Design the support that lifts a robot's battery tray off the floor plate. Each robot has two, 400 a year in all, lying across it at y 62 and y 300 from the wheel axis. Heights count from the floor plate's top.

The tray is 3 mm steel, 216 wide. The pack on it is 208 wide, 100 high and weighs 13.2 kg. It slides out forwards over a skirt whose top edge is at 37, and under the top of an opening at 142. The floor plate has round caster wells of 140 diameter centred at x ±190, y 280. The tray is never taken out. Allow 30 m/s² for knocks.

The pack's underside must be above 37 and its top below 142. With 3 mm of tray that allows a support between 34 and 39 high. Square tube 35 x 35 x 2 is a stock size in that range: the pack then runs at 38, and its top at 138 passes the opening with 4 mm to spare.

Tube gives two flat faces, one to weld to the floor plate and one to the tray, and needs no bending. It is sawn to 190. Each end stops at x 95, so 25 mm of floor plate remains to the caster well, and the tray overhangs by 13 a side. A knock loads each piece with about 200 N, which is little for this section. S235 welds readily to the plates around it.

CAD program (OpenSCAD, mm):

```openscad
// Bearer. It lies along x with its middle at the origin, so the floor plate's top is at z -17.5.

$fn = 96;

BEARER = 35;
BEARER_L = 190;

// A rectangle with rounded corners, centred on the origin.
module pad(w, l, r) {
    offset(r = r)
        square([w - 2 * r, l - 2 * r], center = true);
}

module bearer() {
    rotate([90, 0, 90])
        linear_extrude(height = BEARER_L, center = true)
            difference() {
                pad(BEARER, BEARER, 4);
                pad(BEARER - 4, BEARER - 4, 2);
            }
}

bearer();
```
